- Turns the clippings, and any stone among them, down to the ground behind a mower deck.
- Datum: the centre of the outlet on the deck wall's outer face; x away from the wall, z up.
- The outlet is 210 mm wide and 50 mm high. The wall is flat, vertical steel, 3 mm thick, from z −49.5 to 49.5 and more than 150 mm to each side.
- Blade tips run at 49 m/s behind it.
- At the lowest cut the ground is 81.5 mm below the datum.
- Wet grass must not pack inside, and nothing may fly out level.
- 100 needed a year.

Nothing may leave level, so the hood has to reach below the outlet's lower edge at z −25. Its top panel starts on the wall at z 34.5 and slopes at 45° to a lip 62 mm out, at z −27.5. Whatever comes out level strikes the slope and turns down. The underside is fully open, so there is no ledge for wet grass.

Two triangular cheeks close the sides. Panel and cheeks are one laser-cut blank of 2 mm DC01 with two bends, which needs no corner welds. At 224 mm overall it is 220 mm wide inside, 5 mm clear of the outlet at each side.

The edges against the wall are cut back to clear it and are welded there. The cheeks' edges meet it flat. The panel's edge is cut square to the sheet, so only its inner corner touches, 2.9 mm below the line of its outer face, and the 45° groove above that corner takes the weld. The hood is tumbled first and then coated with the deck.

CAD program (build123d, mm):

```python
"""Deck hood. The origin is on the wall's outer face, 34.5 above the outlet's centre; x points away from the wall, z up."""

import math
from build123d import *

SIDES = (-1, 1)
SEAM = 0.1  # gap at a weld
SKIN, BEND_R = 1.5, 1.5
HOOD_T = 2
HOOD_L = 62
HOOD_W = 224


def tan(angle):
    return math.tan(math.radians(angle))


def trimmed(points, origin, way):
    """What is left of a facet on the side of a plane that way points to."""
    kept = []
    for a, b in zip(points, points[1:] + points[:1]):
        da, db = (a - origin).dot(way), (b - origin).dot(way)
        kept += [a] * (da > -1e-6) + ([a + (b - a) * (da / (da - db))] if min(da, db) < -1e-6 and max(da, db) > 1e-6 else [])
    return kept


def folded(facets, outward, t=SKIN, r=BEND_R, butts=()):
    """Sheet folded to facets, given by the sharp corners of their outer faces; the first one faces outward.
    A facet bends from the first earlier one that shares an edge with it; other shared edges are mitred seams, which are welded shut and drawn open; simplified
    butts: (facet number, point, way) cuts that facet back until it clears a neighbouring panel."""
    facets = [[Vector(p) for p in facet] for facet in facets]
    edges = lambda f: list(zip(f, f[1:] + f[:1]))
    normal = lambda f: sum((a.cross(b) for a, b in edges(f)), Vector()).normalized()
    if normal(facets[0]).dot(Vector(outward)) < 0:
        facets[0].reverse()
    shared = []
    for j in range(1, len(facets)):
        meets = [(i, a, b, a == c) for i in range(j) for a, b in edges(facets[i]) for c, d in edges(facets[j]) if (a, b) in ((c, d), (d, c))]
        if meets[0][3]:
            facets[j].reverse()
        shared += [(i, j, a, (b - a).normalized(), k == 0) for k, (i, a, b, _) in enumerate(meets)]
    normals, bends = [normal(f) for f in facets], []
    for i, j, at, along, bent in shared:
        angle, convex = normals[i].get_angle(normals[j]), normals[i].cross(normals[j]).dot(along) > 0
        back = (r + t * convex) * tan(angle / 2) if bent else t * tan(angle / 2) + 2 * SEAM
        into = [normals[i].cross(along), along.cross(normals[j])]
        for k, way in zip((i, j), into):
            facets[k] = trimmed(facets[k], at + way * back, way)
        bends += [(i, j, [at + way * back for way in into], into, along, angle, convex)] * bent
    for k, at, way in butts:
        way = Vector(way).normalized()
        facets[k] = trimmed(facets[k], Vector(at) + way * (SEAM + max(t * normals[k].dot(way), 0)), way)
    with BuildPart() as sheet:
        for facet, n in zip(facets, normals):
            extrude(Face(Wire.make_polygon(facet)), amount=t, dir=-n)
        for i, j, lines, into, along, angle, convex in bends:
            spans = [[(p - line).dot(along) for p in facets[k] if abs((p - line).dot(way)) < 1e-5] for k, line, way in zip((i, j), lines, into)]
            a, b = (lines[0] + along * s for s in (max(map(min, spans)), min(map(max, spans))))
            n = normals[i]
            axis = Axis(a - n * (r + t), along) if convex else Axis(a + n * r, -along)
            revolve(Face(Wire.make_polygon([a, b, b - n * t, a - n * t])), axis, angle)
    return sheet.part


top, lip = ([(x, s * HOOD_W / 2, z) for s in SIDES] for x, z in ((0, 0), (HOOD_L, -HOOD_L)))
cheeks = [[a, b, (0, a[1], -HOOD_L)] for a, b in zip(top, lip)]
with BuildPart() as hood:
    add(folded([top + lip[::-1], *cheeks], (1, 0, 1), HOOD_T, HOOD_T, butts=[(k, (0, 0, 0), (1, 0, 0)) for k in range(3)]))

result = hood.part
```
